Design the soft pad that a thumb pushes to open a kettle's whistle. It goes on the end of a steel lever, which is already fixed: a flat tang, 1.5 mm thick, 18 mm long and up to 15 mm wide. Measured from the root of the tang, its neck is 8 mm wide for the first 3 mm, and a 4 mm hole sits at 10 mm. At the root itself the steel starts to bend, so leave that free.

The thumb pushes with 4 N as a rule and 15 N at worst, square to the flat. The steel gets as hot as steam, and the pad must feel bearable, never work loose and look at home beside beech. Steam and washing-up liquid reach it daily. We use 100,000 a year, one on each kettle.

Silicone stands steam and insulates, and it can be moulded straight onto the steel in a wood colour. There is then no glue to fail. It flows through the 4 mm hole and joins both faces, and it closes behind the wide part of the tang, so the pad can't pull off.

The body is 22 mm wide, 20.5 mm long and 5 mm thick, which leaves an even 1.75 mm over each flat face. At the tip there is 3.5 mm beyond the steel. The outline is part of an ellipse, widest 7 mm from its lower end, with 2 mm rounded edges for the thumb. The pad starts 1 mm up the neck. There the mould can shut on flat steel, clear of the bend.

The model, in FreeCAD:

```python
"""Thumb pad. Moulded round the lever's tang, and keyed through its hole."""

import FreeCAD as App
import Part
from FreeCAD import Vector

STRIP_T, BEND_R = 1.5, 1.5
LEVER_W = 14
TANG_W, TANG_L, KEY_D, KEY_AT = 15, 18, 4, 10
PAD_W, PAD_L, PAD_T, PAD_WIDEST, PAD_EDGE, PAD_START = 22, 20.5, 5, 7, 2, 1
WEB_W = LEVER_W - 2 * (STRIP_T + BEND_R)


def symmetric(corners, thickness):
    """A plate, centred on XY, from the corners (x, y, radius) of its right half."""
    corners = corners + [(-x, y, r) for x, y, r in reversed(corners)]
    points = [Vector(x, y, -thickness / 2) for x, y, r in corners]
    outline = Part.makePolygon(points + points[:1])
    plate = Part.Face(outline).extrude(Vector(0, 0, thickness))
    for x, y, r in corners:
        if r > 0:
            corner = Vector(x, y, 0)
            edge = min(plate.Edges, key=lambda e: e.CenterOfMass.distanceToPoint(corner))
            plate = plate.makeFillet(r, [edge])
    return plate


def tang_body():
    neck, wide = WEB_W / 2, TANG_W / 2
    corners = [(neck, 0, 0), (neck, 3, 1), (wide, 6, 4), (wide, TANG_L - 6, 8), (3, TANG_L, 3)]
    key = Part.makeCylinder(KEY_D / 2, 2 * STRIP_T, Vector(0, KEY_AT, -STRIP_T))
    return symmetric(corners, STRIP_T).cut(key)


def pad_body():
    centre = Vector(0, PAD_START + PAD_WIDEST, -PAD_T / 2)
    ellipse = Part.Ellipse(
        centre + Vector(0, PAD_L - PAD_WIDEST, 0),
        centre + Vector(-PAD_W / 2, 0, 0),
        centre,
    )
    pad = Part.Face(Part.Wire(ellipse.toShape())).extrude(Vector(0, 0, PAD_T))
    rims = [e for e in pad.Edges if e.isClosed()]
    pad = pad.makeFillet(PAD_EDGE, rims)
    below_start = Part.makeBox(
        2 * PAD_W, PAD_L, 2 * PAD_T, Vector(-PAD_W, PAD_START - PAD_L, -PAD_T)
    )
    return pad.cut(below_start)


result = pad_body().cut(tang_body())
Part.show(result)
```
